- Closes the gap where an arm of a spraying drone enters the body's electronics bay, to IP64.
- Arm: a square tube 40 mm across flats with its corners turned to 45 mm diameter. It doesn't move after assembly.
- Port: round, 48 mm at the wall's inner face, opening outward at 1.5 degrees a side. Wall 3 mm thick.
- In four of the six positions, one side of the port flares out to 26 mm from the arm's axis at the outer face.
- The seal is slid onto the arm first; arm and seal are then pushed into the port from outside.
- Rain, farm chemicals, sun, splashing water.
- Six per drone, 18,000 a year.

EPDM stands up to weather and water-based sprays, and a two-part press mould gives a seal that fits a squared arm inside a round port.

A tapered collar, 48.7 mm across and 4 mm long, fills the port except at the flares. Its taper matches the port's 1.5 degrees, so away from the flares it wedges in evenly as the arm is pushed home. A small chamfer starts it.

The bore is smaller than the arm: 38.9 mm across the flats and 44.5 mm over the corners. The rubber is thick on the flats and thin at the corners, so equal interference would overstrain the corners. As sized, it is squeezed about 17 % on the flats and 25 % at the corners. On the flared side of four ports that holds only at the wall's inner face: the squeeze is gone about 1 mm further out, and at the outer face the collar is about 1 mm clear of the port (6 mm of room for 4.9 mm of rubber). The rubber still touches all round, but there on a narrow band. That is too little to count on for IP64. In those four ports, a bead of neutral-cure silicone must go round the collar, under the flange, so that it fills the gap as the arm is pushed home. A dust and splash test on a flared port, still to be done, must then show that it is tight.

Outside the wall is a flange 54 mm across and 4.2 mm thick. It stops the seal at the right depth and covers the flared ports by 1 mm at their widest. Its outer edge is rounded down to the collar's diameter, so water runs off.

CAD program (build123d, mm):

```python
"""Root seal."""

import math
from build123d import *

DRAFT = 0.6
LEAD_IN = 0.5
PORT_LEAN = 1.5
ARM_FLATS = 40
ARM_DIAGONAL = 45
SEAL_D, SEAL_T = 54, 4.2
SEAL_COLLAR_D, SEAL_COLLAR, SEAL_GRIP, SEAL_CORNER_GRIP = 48.7, 4, 0.55, 0.25  # the collar tapers as the port does, and is squeezed 17 % on the flats and 25 % on the corners, except on the flared side of four ports


def tan(degrees):
    return math.tan(math.radians(degrees))


def inset(points, by):
    """A counter-clockwise polygon with each side moved inward."""
    moved = []
    for a, b, c in zip(points[-1:] + points[:-1], points, points[1:] + points[:1]):
        m, n = (Vector(p[1] - q[1], q[0] - p[0]).normalized() for p, q in ((a, b), (b, c)))
        corner = Vector(b) + (m + n) * (by / (1 + m.dot(n)))
        moved.append((corner.X, corner.Y))
    return moved


def oblong(x0, x1, y0, y1):
    return [(x0, y0), (x1, y0), (x1, y1), (x0, y1)]


def frustum(points, z0, z1, lean=DRAFT, level=None, plane=Plane.XY):
    """A polygon drawn from z0 to z1. It has its size at level (z0 if left out) and narrows toward z1."""
    level, way = z0 if level is None else level, math.copysign(1, z1 - z0)
    foot, head = ([plane.from_local_coords((*p, z)) for p in inset(points, (z - level) * way * tan(lean))] for z in (z0, z1))
    flanks = [[foot[k - 1], foot[k], head[k], head[k - 1]] for k in range(len(points))]
    return Solid(Shell([Face(Wire.make_polygon(corners)) for corners in (foot[::-1], head, *flanks)]))


def peg(d, z0, z1, at=(0, 0), lean=DRAFT, plane=Plane.XY):
    """A boss or core pin from z0, where it is d across, to z1."""
    foot = Plane(plane.from_local_coords((*at, z0)), x_dir=plane.x_dir, z_dir=plane.z_dir * math.copysign(1, z1 - z0))
    if not lean:
        return Solid.make_cylinder(d / 2, abs(z1 - z0), foot)
    return Solid.make_cone(d / 2, d / 2 - abs(z1 - z0) * tan(lean), abs(z1 - z0), foot)


def arm_bar(x0, x1, grow, lean=0, sides=0, corners=None):
    """The inner arm's section, grown all round, along x. lean narrows it toward x1; sides drafts its two upright flats."""
    half, edge = ARM_FLATS / 2 + grow, (ARM_FLATS / 2 + grow) * (1 - tan(sides))
    square = [(-edge, -half), (edge, -half), (half, 0), (edge, half), (-edge, half), (-half, 0)] if sides else oblong(-half, half, -half, half)
    barrel = peg(ARM_DIAGONAL + 2 * (grow if corners is None else corners), x0, x1, lean=lean, plane=Plane.YZ)
    return (frustum(square, x0, x1, lean, plane=Plane.YZ) & barrel).solid()


with BuildPart() as seal:
    Cylinder(SEAL_D / 2, SEAL_T, align=(Align.CENTER, Align.CENTER, Align.MIN))
    fillet(seal.edges().sort_by(Axis.Z)[-1], SEAL_D / 2 - SEAL_COLLAR_D / 2)
    add(peg(SEAL_COLLAR_D, 0, -SEAL_COLLAR, lean=PORT_LEAN))
    chamfer(seal.edges().sort_by(Axis.Z)[0], LEAD_IN)
    add(Plane.YZ.location.inverse() * arm_bar(-SEAL_COLLAR, SEAL_T, -SEAL_GRIP, corners=-SEAL_CORNER_GRIP), mode=Mode.SUBTRACT)

result = seal.part
```
